One metal part cools a slim servo drive, carries its boards and fixes it to a cabinet panel. In mm: x from the left side, y from the front, z from the case's bottom.

- Panel at y 105; M4 screws driven from the front, past a case 36 wide and 120 high.
- Power devices, 10 W, on a face at x 22.2: M3 at y/z 80.9/46.4, 80.9/85.7, 80/30.
- Control board at x 11: M3 at 18.5/51, 56.5/58, 56.5/105, 25/112.5.
- Power board: M3 at 95/25, 95/112 (x 30.6); spacers at 29/7.5, 35/38.5 (x 12.6).
- Fan 30 square, blowing up, top at z 15; screws at x 3.3 and 27.3, y 70.2.
- Case: slides on from the front; catch windows top and bottom, x 1.85–6.15, y 57.85–64.65; M2.5 screw from below at x 10, y 14.
- Two M4 earth terminals in the front opening, x 0–9.7, z 5.4–32.3.
- 150 N hand push on the left, near the front; 45 °C air.
- 30,000 a year.

Fins, bosses, earth tab and panel fixings in one piece give one unbroken path for heat and earth. At 30,000 a year that is a die casting in A380, with only seats and contact faces milled.

Four fins, 1.4 mm at their tips, make five channels 17.9 mm deep above the fan, about 0.02 m² of surface. The fan's ledge leaves the front channel only a slit of 1 to 2 mm for air, so just the other four count, with 0.016 m². With 25 W/m²K from the fan, 10 W raises it some 25 K.

The rear plate is 4.5 mm thick. Its lug has a hole at z 127 and its foot an open slot at z -8, both clear of the case for a straight driver.

The left wall is 2 mm, thickening to 2.8 toward its root. A 150 N push 57 mm from there gives 58 MPa if the full height shares it, against some 160 MPa proof stress. The 3.5 mm base of the fins, which carries the push on to the rear plate, has the longer lever: 94 mm at its rear end, which over its 97 mm of height makes 71 MPa. That holds too.

Tapered bosses bring each board to its level. Two ramped catches, 0.9 mm high, hold the case. The earth tab is 5.5 mm thick, enough for M4 threads.

The part in build123d (millimetres):

```python
"""Heat sink."""

import math
from build123d import *

STOCK = 0.5
OUTER_DRAFT = 1.5
INNER_DRAFT = 3
PITCH = {2.5: 0.45, 3: 0.5, 4: 0.7}
BOSS_D = 6
BOARD_T = 1.6
WIDTH, DEPTH, HEIGHT = 36, 105, 120
TAB_X1, TAB_ZS, TAB_R, TAB_YS, EARTH_X, EARTH_ZS = 9.4, (5.7, 32), 3, (-0.5, 5), 4.8, (11.5, 26.5)
CATCH_XS = (2, 6)
CATCH_YS = (58, 64.5)
CATCH_H = 0.9
LUG_X1 = 18.5
LUG_ZS = (134, 130.5)
LUG_R = 2
FOOT_X1, FOOT_H = 13, 13  # the rear plate's slotted foot stands below the case, open to a straight driver from the front
PANEL_SCREW_X, PANEL_SCREW_ZS, PANEL_SCREW_D = 6, (127, -8), 4.5  # two M4, 135 apart
SINK_ZS, WALL_X, WALL_Y0, BACK_Y, BACK_X1, BACK_DRAFT = (1.8, 118.2), 2, 2.2, 100.5, 33.5, 1
FIN_Y0, FIN_Z0, FIN_YS, FIN_T, FIN_DRAFT, STEP_T = 63.5, 20.5, (72.8, 80, 87.2, 94.4), 1.4, 2.2, 3
PAD_Y0, PAD_T = 28, 0.8
BASE_XS, SEAT_X, SEAT_YS, SEAT_ZS = (17.9, 21.4), 22.2, (68.5, 91.5), (22, 89.5)
FAN = 30
FAN_HOLES = 24
FAN_AT = (15.3, 82.2, 15)
LEDGE_Y1 = 73.5
LEDGE_T = 4.5
CASE_SCREW_AT, CASE_PAD, CASE_BOSS = (10, 14), (4, 2.15), (13.5, 7, 7.5)
CONTROL_X, SPACER_L, SINK_BOSS_D, SINK_TAP = 11, 18, 6.5, 7.5
CONTROL_TOP = CONTROL_X + BOARD_T
POWER_X = CONTROL_TOP + SPACER_L  # the power board's parts face the heat sink
CONTROL_SCREWS, SHARED_SPACER = ((18.5, 51), (56.5, 58), (56.5, 105)), (25, 112.5)
LOW_SPACERS, POWER_POSTS = ((29, 7.5), (35, 38.5)), ((95, 25), (95, 112))
MODULE_AT = (66, 80)
MODULE_HOLES, MODULE_HOLE_Y = 39.3, 0.85  # its screw slots lie off the middle, toward the signal pins
BRIDGE_AT = (30, 80)
DEVICE_SCREWS = [(MODULE_AT[1] + MODULE_HOLE_Y, MODULE_AT[0] + side * MODULE_HOLES / 2) for side in (-1, 1)] + [BRIDGE_AT[::-1]]
FAN_SCREWS = [(FAN_AT[0] + side * FAN_HOLES / 2, FAN_AT[1] - FAN_HOLES / 2) for side in (-1, 1)]
CONTROL_HOLES = [*CONTROL_SCREWS, SHARED_SPACER]
CUT = Mode.SUBTRACT


def tan(angle):
    return math.tan(math.radians(angle))


def outline(corners, plane=Plane.XY):
    """A sketch through corners (x, y) or (x, y, radius)."""
    area = sum(a[0] * b[1] - b[0] * a[1] for a, b in zip(corners, corners[1:] + corners[:1]))
    with BuildSketch(plane) as sketch:
        Polygon(*[corner[:2] for corner in (corners if area > 0 else corners[::-1])], align=None)
        for x, y, *radius in corners:
            if radius:
                fillet(sketch.vertices().sort_by_distance((x, y, 0))[0], radius[0])
    return sketch.sketch


def rectangle(us, vs, plane=Plane.XY, radius=None):
    corners = [(us[0], vs[0]), (us[1], vs[0]), (us[1], vs[1]), (us[0], vs[1])]
    return outline([(*corner, radius) for corner in corners] if radius else corners, plane)


def circles(centres, diameter, plane=Plane.XY):
    with BuildSketch(plane) as sketch:
        with Locations(*centres):
            Circle(diameter / 2)
    return sketch.sketch


def about(size, middle=0):
    return (middle - size / 2, middle + size / 2)


def grown(span, by):
    return (span[0] - by, span[1] + by)


def at_x(x):
    return Plane.YZ.offset(x)


def at_y(y):
    """A plane with x to the right and z up; it faces the front."""
    return Plane.XZ.offset(-y)


def at_z(z):
    return Plane.XY.offset(z)


def block(xs, ys, zs, mode=Mode.ADD):
    extrude(rectangle(xs, ys, at_z(zs[0])), zs[1] - zs[0], mode=mode)


def rods(centres, diameter, zs, mode=Mode.ADD):
    extrude(circles(centres, diameter, at_z(zs[0])), zs[1] - zs[0], mode=mode)


def tapped(planes, size, depth, drilled):
    """Blind tapped holes that enter against each plane's normal, with the tap drill's point."""
    core = (size - PITCH[size]) / 2
    for plane in planes:
        corners = [(0, 0), (size / 2, 0), (size / 2, -depth), (core, -depth), (core, -drilled), (0, -drilled - core / tan(70))]
        revolve(outline(corners, Plane(plane.origin, plane.x_dir, -plane.y_dir)), Axis(plane.origin, plane.z_dir), mode=CUT)


def fin_block():
    with BuildPart() as part:
        section = rectangle((FIN_Y0, BACK_Y + 2), (FIN_Z0, SINK_ZS[1]), at_x(WALL_X))
        extrude(section, BASE_XS[1] - WALL_X, taper=OUTER_DRAFT)
        extrude(section, -WALL_X, taper=INNER_DRAFT)
    return part.part


def fin_channels():
    """The air ways between the fins, less the bosses of the power devices' screws."""
    edges = [FIN_Y0 + STEP_T, *[edge for y in FIN_YS for edge in about(FIN_T, y)], BACK_Y]
    with BuildPart() as part:
        for ys in zip(edges[::2], edges[1::2]):
            extrude(rectangle(ys, (FIN_Z0 - 2, HEIGHT), at_x(0)), BASE_XS[0], taper=FIN_DRAFT)
        extrude(circles(DEVICE_SCREWS, BOSS_D, at_x(BASE_XS[0])), -SINK_TAP, taper=INNER_DRAFT, mode=CUT)
    return part.part


def heat_sink_casting():
    back = (BACK_Y, DEPTH + STOCK + 0.35)
    with BuildPart() as part:
        # left wall, with the foot of all that stands on it
        wall = [(WALL_Y0, SINK_ZS[0]), (FIN_Y0 + STEP_T, SINK_ZS[0]), (FIN_Y0 + STEP_T, SINK_ZS[1]), (WALL_Y0, SINK_ZS[1])]
        extrude(outline(wall, at_x(WALL_X)), -WALL_X, taper=INNER_DRAFT)
        # it thickens toward its root
        extrude(rectangle((PAD_Y0, FIN_Y0 + STEP_T - 1), grown(SINK_ZS, -0.5), at_x(WALL_X)), PAD_T, taper=45)
        # earth tab
        tab = rectangle((TAB_YS[0] - STOCK, TAB_YS[1]), TAB_ZS, at_x(WALL_X))
        extrude(tab, -WALL_X, taper=INNER_DRAFT)
        with BuildPart() as tongue:
            extrude(tab, TAB_X1 - WALL_X, taper=OUTER_DRAFT)
            tip = tongue.faces().sort_by(Axis.X)[-1].edges().sort_by(Axis.Z)
            fillet(tip[-1], TAB_R)
            fillet(tongue.faces().sort_by(Axis.X)[-1].edges().sort_by(Axis.Z)[0], TAB_R / 3)
        # rear plate with its lug and foot
        with BuildPart():
            plate = rectangle(back, (-HEIGHT, 2 * HEIGHT), at_x(WALL_X))
            extrude(plate, BACK_X1 - WALL_X, taper=BACK_DRAFT)
            extrude(plate, -WALL_X, taper=INNER_DRAFT)
            drop, near, heel = tan(OUTER_DRAFT) * (BACK_X1 - WALL_X), tan(INNER_DRAFT) * WALL_X, tan(OUTER_DRAFT) * (FOOT_X1 - WALL_X)
            shape = [(0, near - FOOT_H, LUG_R / 2), (WALL_X, -FOOT_H), (FOOT_X1, heel - FOOT_H, LUG_R), (FOOT_X1, SINK_ZS[0] + heel, LUG_R / 2),
                     (BACK_X1, SINK_ZS[0] + drop), (BACK_X1, SINK_ZS[1] - drop),
                     (LUG_X1, SINK_ZS[1] - tan(OUTER_DRAFT) * (LUG_X1 - WALL_X)), (LUG_X1, LUG_ZS[1], LUG_R), (WALL_X, LUG_ZS[0]), (0, LUG_ZS[0] - 1, LUG_R / 2)]
            extrude(outline(shape, at_y(back[1])), back[1] - back[0], mode=Mode.INTERSECT)
        # finned block and the seat of the power devices
        add(fin_block())
        add(fin_channels(), mode=CUT)
        extrude(rectangle(SEAT_YS, SEAT_ZS, at_x(BASE_XS[1]), 4), SEAT_X + STOCK - BASE_XS[1], taper=2 * INNER_DRAFT)
        # wall of the fan bay and the fan's ledge
        extrude(rectangle((FIN_Y0, FIN_Y0 + STEP_T), (SINK_ZS[0], FIN_Z0 + 2), at_x(WALL_X)), BASE_XS[1] - WALL_X, taper=OUTER_DRAFT)
        ledge = rectangle((FIN_Y0 + 1, LEDGE_Y1), (FAN_AT[2] - 1, FAN_AT[2] + LEDGE_T), at_x(WALL_X))
        extrude(ledge, FAN - WALL_X, taper=OUTER_DRAFT)
        extrude(ledge, -WALL_X, taper=INNER_DRAFT)
        # catches of the case, each with a ramp toward the front
        for edge, way in zip(SINK_ZS, (-1, 1)):
            catch = [(CATCH_YS[0], -3), (CATCH_YS[1], -3), (CATCH_YS[1], CATCH_H), (CATCH_YS[0] + 3, CATCH_H), (CATCH_YS[0], 0)]
            extrude(outline([(y, edge + way * h) for y, h in catch], at_x(CATCH_XS[0])), CATCH_XS[1] - CATCH_XS[0], taper=OUTER_DRAFT)
        # bosses of the case's screw and of the boards
        extrude(rectangle(about(CASE_BOSS[1], CASE_SCREW_AT[1]), (SINK_ZS[0], CASE_BOSS[2]), at_x(WALL_X)), CASE_BOSS[0] - WALL_X, taper=OUTER_DRAFT)
        for centres, x0, x1 in ((CONTROL_HOLES, WALL_X, CONTROL_X), (LOW_SPACERS, WALL_X, CONTROL_TOP), (POWER_POSTS, BASE_XS[1], POWER_X)):
            extrude(circles(centres, SINK_BOSS_D, at_x(x0)), x1 + STOCK - x0, taper=FIN_DRAFT)
    return part.part


SINK_TAPS = [(x, y, z) for centres, x in ((CONTROL_HOLES, CONTROL_X), (LOW_SPACERS, CONTROL_TOP), (POWER_POSTS, POWER_X), (DEVICE_SCREWS, SEAT_X)) for y, z in centres]

with BuildPart() as part:
    add(heat_sink_casting())
    # mounting face with its hole and slot
    block((-1, WIDTH), (DEPTH, DEPTH + 2), (-HEIGHT, 2 * HEIGHT), CUT)
    extrude(circles([(PANEL_SCREW_X, z) for z in PANEL_SCREW_ZS], PANEL_SCREW_D, at_y(DEPTH)), DEPTH - BACK_Y, mode=CUT)
    block(about(PANEL_SCREW_D, PANEL_SCREW_X), (BACK_Y, DEPTH), (-FOOT_H, PANEL_SCREW_ZS[1]), CUT)
    # face and holes of the earth tab
    block((-1, WIDTH), (TAB_YS[0] - 1, TAB_YS[0]), (0, HEIGHT), CUT)
    extrude(circles([(EARTH_X, z) for z in EARTH_ZS], 4, at_y(TAB_YS[1])), TAB_YS[1] - TAB_YS[0], mode=CUT)
    # seat and bosses, faced and tapped
    block((SEAT_X, SEAT_X + 1), SEAT_YS, SEAT_ZS, CUT)
    for x, y, z in SINK_TAPS:
        extrude(circles([(y, z)], SINK_BOSS_D, at_x(x)), 1, mode=CUT)
    tapped([Plane(at, (0, 1, 0), (1, 0, 0)) for at in SINK_TAPS], 3, SINK_TAP, SINK_TAP + 1.2)
    # seats and holes of the fan and of the case's screw
    block((-1, WIDTH), (FIN_Y0 + STEP_T + 0.2, LEDGE_Y1), (FAN_AT[2] - 2, FAN_AT[2]), CUT)
    rods(FAN_SCREWS, 2.5, (FAN_AT[2], FAN_AT[2] + LEDGE_T), CUT)
    block((CASE_PAD[0] + 0.5, WIDTH), about(CASE_BOSS[1], CASE_SCREW_AT[1]), (0, CASE_PAD[1]), CUT)
    rods([CASE_SCREW_AT], 2.5, (CASE_PAD[1], CASE_BOSS[2]), CUT)

result = part.part
```
